An outrunner motor needs a ring behind its magnets to carry their flux and hold them at speed. Heights are in mm above the surface that the motor's foot stands on.

- Fourteen magnets are bonded inside, on a radius of 16.98, from height 8 to 23. Each is 5.8 wide at its inner face.
- The field in the air gap averages about 0.9 T.
- An aluminium cap, with a spigot 33.96 across and 5 long, enters from above. Its shoulder sits at 25. The lowest 3 of the spigot are teeth that stand between the magnets.
- Three leads, 2.3 thick, leave underneath, just above the surface that the foot stands on. Where they pass under the ring, their tops are at about 3.
- The nearest fixed part outside is 21 from the axis.
- At 14,000 rpm the rotor must be balanced, and there must be a place to add mass.
- Dry outdoor use; the ring is in plain view.

Carrying flux means steel, and mild steel S235 does it cheaply. The ring is turned from tube, which wastes little, and then coated against rust.

Half of each pole's flux passes along the wall. With 1.5 mm that is 2.9 x 0.9/1.5 = 1.7 T, close to what mild steel carries well; a 1 mm wall would be asked for 2.6 T and saturate. The figure is still to be tested on a motor. More wall would only add mass at the largest radius.

The bore is 34 mm, which leaves 0.04 mm on the diameter for the bond to magnets and spigot. It is masked from the coating, which would fill that gap. The bond is a retaining compound, which stays wet in open air, so once it has cured under the magnets, the bare strips between them are wiped clean and brushed with lacquer against rust. The magnets sit inside, so spinning presses them against the steel.

The ring runs from 4 to 25 mm. Its lower edge clears the leads by about 1 mm. Below the magnets the bore opens to 35.4 mm, and this skirt holds balancing putty.

CAD program (FreeCAD, mm):

```python
"""Flux ring."""

import FreeCAD as App
import Part
from FreeCAD import Vector

LEAD_IN = 0.3
BELL_D, RING_BORE, RING_Z, RING_TOP = 37, 34, 4, 25
SKIRT_BORE, SKIRT_Z = 35.4, 7.5  # below the magnets; takes the balancing putty


def turned(points):
    """The half section of a round piece, through points (radius, height)."""
    corners = [Vector(x, 0, z) for x, z in points]
    return Part.Face(Part.makePolygon(corners + corners[:1]))


r, bore, c = BELL_D / 2, RING_BORE / 2, LEAD_IN
section = turned([(SKIRT_BORE / 2, RING_Z), (r, RING_Z), (r, RING_TOP), (bore + c, RING_TOP), (bore, RING_TOP - c),
                  (bore, SKIRT_Z + (SKIRT_BORE - RING_BORE) / 2), (SKIRT_BORE / 2, SKIRT_Z)])
ring = section.revolve(Vector(0, 0, 0), Vector(0, 0, 1), 360)

result = ring
Part.show(result)
```
